- Job: the sliding abutment of self-adjusting pliers; it takes the toggle's thrust and jams wherever it stands.
- Datum: the link's pivot; x to the rear along the channel, y up.
- Channel: walls 14 mm apart, back at y = 17.3. Ledges at y = 7.1 to 8.8 reach in to 5.5 mm from the middle. Travel about 15.4 mm.
- Link: 3 mm plate on a 3.95 mm rivet, swinging below y = 8.8. A 3 mm tappet slides behind it, up to x = 13.
- Lock: a dry wedge centred on y = 12.5, 4.4 mm thick at x = 0.5, widening 5.5° a side to x = 17.2. A fixed strip, 1.5 × 3 mm, lies on each flank.
- Wedge's lug: 7 mm wide, down to y = 4.7, behind x = 15.3. The lock spring, 7.4 mm across and centred on y = 7.5, pushes on it from x = 17.2.
- Handle lugs land below, at x = 5 to 9, on a 20° slope; a lever's heel pushes up near x = 13.
- Load: 5,200 N at the pivot, 15.7 kN outward on each flank.
- 50,000 a year; little milling.

Two flanks push the carrier apart with 15.7 kN each, so it must be a closed ring in strong steel. It is 42CrMo4, metal injection moulded, because milling a tapered window, a tunnel and a link slot in a block 21 mm long would take too long. The inner cavities open to the rear or downward, so two slides form them.

The window is 5 mm high and widens from 7.2 to 10.5 mm with the wedge and strips. A roof and a floor tie its walls. The floor ends at x = 13 to give the wedge's lug room, with a 2.5 mm radius there and 1 mm in the window's corners. Stress in those corners is still an estimated 1,250 MPa, close to yield, and needs testing.

Side grooves 2.1 mm high ride the ledges. A lead-in keeps the load off their front edge. The body is 13.6 mm wide, 0.2 mm clear a side. Its underside slopes at 20° to meet the lugs flat. The surface is lubricated so that it lets go.

The part in CadQuery (millimetres):

```python
"""Carrier."""

from math import cos, radians, sin, tan
import cadquery as cq

PLAY = 0.15
SIDE_PLAY = 0.2
MOULD_DRAFT = 0.6
FRAME_SHEET = 2
FRAME_HALF, FRAME_RADIUS, LEVER_HALF = 9, 6, 4.3
HEEL_JOG = 0.8
LINK_HALF = 1.5
CEILING = 17.3
INSIDE_HALF = FRAME_HALF - FRAME_SHEET
WEDGE_ANGLE = 11
CARRIER_HALF, CARRIER_FRONT, CARRIER_REAR, CARRIER_BOSS, CARRIER_SLOPE = INSIDE_HALF - SIDE_PLAY, -0.5, 16.7, 3.9, 20
WINDOW_FLOOR, WINDOW_ROOF, WINDOW_CORNER, FLOOR_END, FLOOR_CORNER, HEEL_POCKET, HEEL_ROOF = 10, 15, 1, 13, 2.5, 14, 5
GROOVE_DEPTH, GROOVE_CORNER, GROOVE_LEAD = 2, 0.8, (1.5, 10)  # from the channel's wall; the lead-in's length and angle keep the ledges' load off the front edge
WINDOW_MIDDLE, WINDOW_HIGH = (WINDOW_FLOOR + WINDOW_ROOF) / 2, WINDOW_ROOF - WINDOW_FLOOR
TUNNEL_FRONT = 8.9
TUNNEL_FLOOR = 2.4
LINK_ROOF = 8.8
WEDGE_TIP_HALF = 2.1
SEPARATOR_SHEET = 1.5
SEPARATOR_ACROSS = SEPARATOR_SHEET / cos(radians(WEDGE_ANGLE / 2))
LEDGE_UNDER = 7.1
LEDGE_TOP = 8.8
LOCK_SPRING = (0.9, 7.4, 16, 50.5)
RIVETS = {"Carrier rivet": (4.1, 4.1, 5.8, 1.2, CARRIER_HALF, 0, PLAY)}


def polar(length, angle):
    return cq.Vector(length * cos(radians(angle)), length * sin(radians(angle)), 0)


def wedge_half(x):
    return WEDGE_TIP_HALF + (x - CARRIER_FRONT) * tan(radians(WEDGE_ANGLE / 2))


def rounded(corners):
    """A wire through corners, rounded where they have a radius."""
    points = [cq.Vector(c[0], c[1], 0) for c in corners]
    outline = cq.Workplane("XY")
    for k, corner in enumerate(corners):
        point, radius = points[k], corner[2] if len(corner) > 2 else 0
        back, on = (points[k - 1] - point).normalized(), (points[(k + 1) % len(points)] - point).normalized()
        half_angle = back.getAngle(on) / 2
        run = radius / tan(half_angle)
        start, end = point + back * run, point + on * run
        outline = outline.lineTo(start.x, start.y) if k else outline.moveTo(start.x, start.y)
        if radius:
            middle = point + (back + on).normalized() * (radius / sin(half_angle) - radius)
            outline = outline.threePointArc((middle.x, middle.y), (end.x, end.y))
    return outline.close()


def slot(start, low, high, half):
    """A slot from start to the rear. It widens in the direction in which its core is drawn."""
    slope = tan(radians(MOULD_DRAFT))
    near, far = half + slope, half + 51 * slope
    return (
        cq.Workplane("XZ", origin=(0, high, 0))
        .polyline([(start, -near), (start + 50, -far), (start + 50, far), (start, near)])
        .close()
        .extrude(high - low)
    )


def under_ceiling():
    """The inside of the straight channel, less the play."""
    return (
        cq.Workplane("XY")
        .box(50, CEILING - PLAY + 10, 2 * CARRIER_HALF, centered=(False, False, True))
        .translate((-20, -10, 0))
        .edges("|X and >Y")
        .fillet(FRAME_RADIUS - FRAME_SHEET - SIDE_PLAY)
    )


def carrier_slots():
    """Drawn to the rear: the tapered window, the tappet's tunnel, and room for the wedge's lug and the lever's heel. Drawn downward: the link's slot."""
    front, back = CARRIER_FRONT - 1, CARRIER_REAR + 20
    window = (
        cq.Workplane("ZY", origin=(front, WINDOW_MIDDLE, 0))
        .rect(2 * (wedge_half(front) + SEPARATOR_ACROSS), WINDOW_HIGH)
        .workplane(offset=front - back)
        .rect(2 * (wedge_half(back) + SEPARATOR_ACROSS), WINDOW_HIGH + 2 * (back - front) * tan(radians(MOULD_DRAFT)))
        .loft(ruled=True)
        .edges("not(<X or >X)")
        .fillet(WINDOW_CORNER)
    )
    tunnel = slot(TUNNEL_FRONT, TUNNEL_FLOOR, LINK_ROOF, LINK_HALF + PLAY)
    room = slot(FLOOR_END, 0, WINDOW_MIDDLE, LOCK_SPRING[1] / 2 + 2 * PLAY)
    room = room.edges("|Y").edges("<X").fillet(FLOOR_CORNER)  # the window's floor ties the walls, and ends in radii
    heel = slot(HEEL_POCKET, -1, HEEL_ROOF, LEVER_HALF + HEEL_JOG + 2 * SIDE_PLAY)  # so that the heel bears near its pivot
    link = slot(-LINK_ROOF, -CARRIER_BOSS - 1, TUNNEL_FRONT, LINK_HALF + PLAY).rotate((0, 0, 0), (0, 0, 1), -90)
    return window, tunnel, room, heel, link


def carrier_body():
    """Its head runs between the channel's back and the track's ledges, which lie in the grooves."""
    slope, top = radians(CARRIER_SLOPE), CEILING + 1
    under = [(x, x * tan(slope) - CARRIER_BOSS / cos(slope)) for x in (-CARRIER_BOSS, CARRIER_REAR)]
    corners = [(*under[0], CARRIER_BOSS), (*under[1], 0.4), (CARRIER_REAR, top), (CARRIER_FRONT, top), (CARRIER_FRONT, 6.8, 0.8), (-CARRIER_BOSS, 1.3, CARRIER_BOSS - 0.5)]
    body = (
        rounded(corners)
        .extrude(CARRIER_HALF + 1, taper=MOULD_DRAFT)
        .mirror("XY", union=True)
        .intersect(under_ceiling())
    )
    grooves = (
        cq.Sketch()
        .push([(flank * INSIDE_HALF, (LEDGE_UNDER + LEDGE_TOP) / 2) for flank in (1, -1)])
        .rect(2 * GROOVE_DEPTH, LEDGE_TOP - LEDGE_UNDER + 2 * SIDE_PLAY)
        .reset()
        .vertices()
        .fillet(GROOVE_CORNER)
    )
    section = cq.Workplane("ZY", origin=(CARRIER_FRONT + GROOVE_LEAD[0], 0, 0))
    body = body.cut(section.placeSketch(grooves).extrude(20, both=True))
    for face in grooves.moved(section.plane.location):
        body = body.cut(cq.Workplane(obj=cq.Solid.extrudeLinear(face, polar(2 * GROOVE_LEAD[0], 180 - GROOVE_LEAD[1]))))
    return body


result = carrier_body()
for core in carrier_slots():
    result = result.cut(core)
result = result.cut(cq.Workplane("XY").circle(RIVETS["Carrier rivet"][0] / 2).extrude(CARRIER_HALF + 1, both=True))
```
